A balance has a round hole in its underside, through which users hang a load below the bench. Most never do, so the hole needs a cover that keeps dust and splashes out, comes away by hand without tools and goes back as often as wanted.

Take the underside of the plastic floor as datum. The hole is 16 mm across and the floor 2.5 mm thick. The bench is 4.5 mm below the datum, and the cover must not touch it. Inside, a metal plate begins 8.5 mm above the datum. Nothing else is near.

The cover carries no load but its own weight and the pull of a finger. It meets water and 70 % ethanol at 5 to 40 °C. We need 4,000 a year.

A soft plug can hold itself in a plain hole, so there is no screw or catch. Silicone stands ethanol and stays supple over the temperature range. It is compression moulded, and the small undercut strips out of the tool.

The plug fills the 16 mm hole. Half a millimetre above the floor's inner face a bead swells to 16.8 mm, 0.4 mm a side, and catches there. Above it the plug tapers to 14.8 mm, to find the hole. It ends 4.5 mm up, well short of the metal plate.

Its wall is 1.8 mm thick round a hollow, so that the bead can fold inward as it passes.

Outside, a 22 mm flange covers the edge and gives a fingernail 3 mm to lift. At 1.5 mm thick it stays 3 mm off the bench. The pull-out force is to be tested.

CAD program (OpenSCAD, mm):

```openscad
// Port cover. A soft plug; its bead catches above the base's floor.

$fn = 96;

WALL = 2.5;
PORT_D = 16;  // for weighing below the balance

r = PORT_D / 2;

// Points along an arc about (x, y), from angle a to angle b.
function arc(x, y, radius, a, b, steps = 12) =
    [for (i = [0:steps])
        let (t = a + (b - a) * i / steps)
        [x + radius * cos(t), y + radius * sin(t)]];

// A piece revolved about z from points (r, z).
module turned(profile) {
    rotate_extrude() polygon(profile);
}

turned(concat(
    [[0, -1.5]],
    arc(r + 2.5, -1, 0.5, -90, 0),  // rounded rim of the flange
    [
        [r + 3, 0],
        [r, 0],
        [r, WALL],
        [r + 0.4, WALL + 0.5],
        [r - 0.6, WALL + 2],
        [r - 1.8, WALL + 2]
    ],
    arc(r - 2.3, 0.5, 0.5, 0, -90),  // fillet at the foot of the plug's wall
    [[0, 0]]
));
```
